Two copper busbars end on this insulating base, where 35 mm² cables are bolted on. Datum: deck top z = 0, midway between the terminals, with y to the rear.

- Busbars: undersides at z = 20, 24 mm wide, at x = ±28, from the rear to y = -14. Behind y = 32 they wear 1 mm of tape.
- M10 bolts at x = ±28, y = 0, reaching down to z = 6.5; nuts 16 mm across flats and 8.4 high, held against 25 N m. Bolts may sit 2 mm off to the left or right.
- M5 screws for the busbars at x = ±28, y = 22, and for a cable clamp 144 mm wide, 20 mm deep and 20 mm high at x = 0 and ±49, y = -57.
- Deck holes for M5 from below: x = ±49, y = ±23.
- A panel opening 118 mm wide at y = 36 to 42.
- An earthed cover, 148 mm wide and 43 mm high inside, with its open front at y = -74. Leave no gap there for a 12 mm finger.

The bars carry 2,000 V, tested at 5 kV. Forty a year.

I mill the block from 20 mm phenolic laminate. The busbars' height sets that thickness, and laminate insulates and takes M5 threads.

The body is 114 mm wide, so it passes the panel opening with 2 mm each side. Its front 20 mm widens to 144 mm to fill the cover's mouth, leaving 2 mm at each wall. The clamp on top shuts the rest of the mouth, to 3 mm below the cover's roof. The block reaches from y = -67 to 48. Outline corners have a 5 mm radius for the cutter.

A nut pocket under each terminal is 24 x 16.3 mm and 8.4 deep. Its long walls stop the nut from turning, while its length lets the nut shift sideways. Below it a 14 mm hole gives the bolt's tip the same 2 mm of freedom and stops 4.5 mm above the deck.

The rear 18 mm is cut 2 mm lower, so the taped bars don't ride up on their tape.

All M5 holes are blind, 15 mm deep: busbar and clamp screws from above, deck screws from below. None of them joins a live screw to the deck.

The part in FreeCAD (millimetres):

```python
"""Terminal block. Its wide front and the cable clamp on it shut the cover's open end.
Here z = 0 is the block's top, 20 above the deck, and the terminals are at y = -180."""

import FreeCAD as App
import Part
from FreeCAD import Vector
from math import radians, tan

NUT = {6: (10, 5.2), 8: (13, 6.8), 10: (16, 8.4)}  # ISO 4032: flats, height
BLIND = 15  # depth of blind M5 holes
DRILL_POINT = 118
TERMINAL_X, TERMINAL_Y, BAR_SCREW_Y, FLOAT = 28, -180, -158, 2  # a potted bar may land 2 off its place, either way
BLOCK_W, BLOCK_FRONT, BLOCK_REAR, BLOCK_T, BLOCK_R = 114, -247, -132, 20, 5
REBATE_L, REBATE_DEPTH = 18, 2  # under the tape; bare copper is 32 or more of surface from the other pole and from the deck
BLOCK_SCREW_X, BLOCK_SCREW_PITCH = 49, 46
NUT_POCKET, POCKET_R, TIP_D, TIP_DEPTH = (24, 16.3), 4.5, 10 + 2 * FLOAT, 15.5
CLEAT_W = 144
CLEAT_L = 20
CLEAT_Y = BLOCK_FRONT + CLEAT_L / 2
SIDES = (-1, 1)


def corners(x, y, middle=0):
    return [(i * x, middle + j * y) for j in SIDES for i in SIDES]


BLOCK_HOLES = corners(BLOCK_SCREW_X, BLOCK_SCREW_PITCH / 2, TERMINAL_Y)
TERMINALS = [(i * TERMINAL_X, TERMINAL_Y) for i in SIDES]
BAR_HOLES = [(i * TERMINAL_X, BAR_SCREW_Y) for i in SIDES]
CLEAT_HOLES = [(i * BLOCK_SCREW_X, CLEAT_Y) for i in (-1, 0, 1)]


def drilled(d, depth):
    """A blind hole with the drill's point, down from z = 0."""
    hole = Part.makeCylinder(d / 2, depth, Vector(0, 0, -depth))
    point = Part.makeCone(d / 2, 0, d / 2 / tan(radians(DRILL_POINT / 2)), Vector(0, 0, -depth), Vector(0, 0, -1))
    return hole.fuse(point)


def round_corners(shape, r):
    """Fillet all the upright edges."""
    return shape.makeFillet(r, [e for e in shape.Edges if e.BoundBox.ZLength > 1])


screw = drilled(5, BLIND)

block = Part.makeBox(BLOCK_W, BLOCK_REAR - BLOCK_FRONT, BLOCK_T, Vector(-BLOCK_W / 2, BLOCK_FRONT, -BLOCK_T))
cleat = Part.makeBox(CLEAT_W, CLEAT_L, BLOCK_T, Vector(-CLEAT_W / 2, BLOCK_FRONT, -BLOCK_T))
block = round_corners(block.fuse(cleat).removeSplitter(), BLOCK_R)

rebate = Part.makeBox(BLOCK_W, 2 * REBATE_L, REBATE_DEPTH, Vector(-BLOCK_W / 2, BLOCK_REAR - REBATE_L, -REBATE_DEPTH))
block = block.cut(rebate)

# keeps the M10 nuts from turning
pocket_l, pocket_w = NUT_POCKET
pocket_depth = NUT[10][1]
pocket = Part.makeBox(pocket_l, pocket_w, pocket_depth, Vector(-pocket_l / 2, -pocket_w / 2, -pocket_depth))
pocket = round_corners(pocket, POCKET_R)
tip = Part.makeCylinder(TIP_D / 2, TIP_DEPTH, Vector(0, 0, -TIP_DEPTH))
for x, y in TERMINALS:
    block = block.cut(pocket.translated(Vector(x, y, 0)))
    block = block.cut(tip.translated(Vector(x, y, 0)))

for x, y in BAR_HOLES + CLEAT_HOLES:
    block = block.cut(screw.translated(Vector(x, y, 0)))
for x, y in BLOCK_HOLES:
    from_below = App.Placement(Vector(x, y, -BLOCK_T), App.Rotation(Vector(1, 0, 0), 180))
    block = block.cut(screw.transformed(from_below.toMatrix()))

result = block.removeSplitter()
Part.show(result)
```
